This is the fixed front frame of a wall-mounted electrical panel; a door closes flush inside it.

- Covers a box 514 wide and 1225 high, edge to edge.
- Eight M6 nuts in the box, measured from its centre: at x ±239.5 with z −457.2, 0 and +457.2, and at x 0 with z ±595. The screw heads are 14.5 mm across. Nuts and frame may be out of line by 1 mm.
- The door is a plate 250 x 948.5 x 2 mm with 5 mm corner radii, centred. It needs an even 2 mm gap.
- Stop strips fixed flat to the frame's back catch the door's back; shut, both faces must be level.
- Carries the 4 kg door on its right side.
- The box is earthed and its galvanised front is unpainted. The frame takes its earth from there through the screwed joints, and the door takes its own from the frame through the hinges.
- Indoor, on view, within reach of passers-by. 12,000 a year.

Because the stops lie flat on the frame's back and catch the door's back, the faces only come level if both plates are equally thick. That fixes 2 mm steel.

The outline follows the box, 514 x 1225, with 2 mm corner radii so that nobody meets a sharp point. The opening is the door plus 2 mm all round: 254 x 952.5 with 7 mm radii, which keeps the gap even through the corners. What is left is a frame 130 mm wide at the sides and 136 at the ends, about 6 kg.

The screw holes are 9 mm. An M6 screw can then float 1.5 mm any way, more than the 1 mm asked, and a 14.5 mm head still laps the hole by 1.25 at the worst.

It is a flat part, so a sheared blank goes on the punching turret, which parts out the opening and rounds the corners. At this volume a die of that size is not needed. Grey powder coat finishes it, but the coat insulates. So the back is masked in a 20 mm circle round each screw hole, and the screws clamp bare steel to the box's zinc, which earths the frame. The hinges are welded to the frame's back before it is coated, and their pins are left bare, so that no paint cuts the door off from that earth.

The model, in OpenSCAD:

```openscad
// Trim.

$fn = 96;

SIDES = [-1, 1];
WIDTH = 514;
HEIGHT = 1225;
MID = HEIGHT / 2;
TRIM_T = 2;
TRIM_R = 2;
SCREW_INSET = 17.5;
SCREW_ROWS = 457.2;
TRIM_HOLE = 9;
SIDE_SCREWS = [for (s = SIDES, k = [-1, 0, 1]) [s * (WIDTH / 2 - SCREW_INSET), k * SCREW_ROWS]];
TRIM_SCREWS = concat(SIDE_SCREWS, [for (s = [1, -1]) [0, s * (MID - SCREW_INSET)]]);
OPENING_W = 254;
OPENING_H = 952.5;
OPENING_R = 7;

// Profile of x and z, extruded from y = 0 toward +y.
module front(thickness) {
    translate([0, thickness, 0])
        rotate([90, 0, 0])
            linear_extrude(thickness)
                children();
}

module centred(width, height, radius) {
    offset(r = radius)
        square([width - 2 * radius, height - 2 * radius], center = true);
}

module discs(diameter, centres) {
    for (c = centres)
        translate(c)
            circle(d = diameter);
}

module trim() {
    front(TRIM_T)
        difference() {
            centred(WIDTH, HEIGHT, TRIM_R);
            centred(OPENING_W, OPENING_H, OPENING_R);
            discs(TRIM_HOLE, TRIM_SCREWS);
        }
}

trim();
```
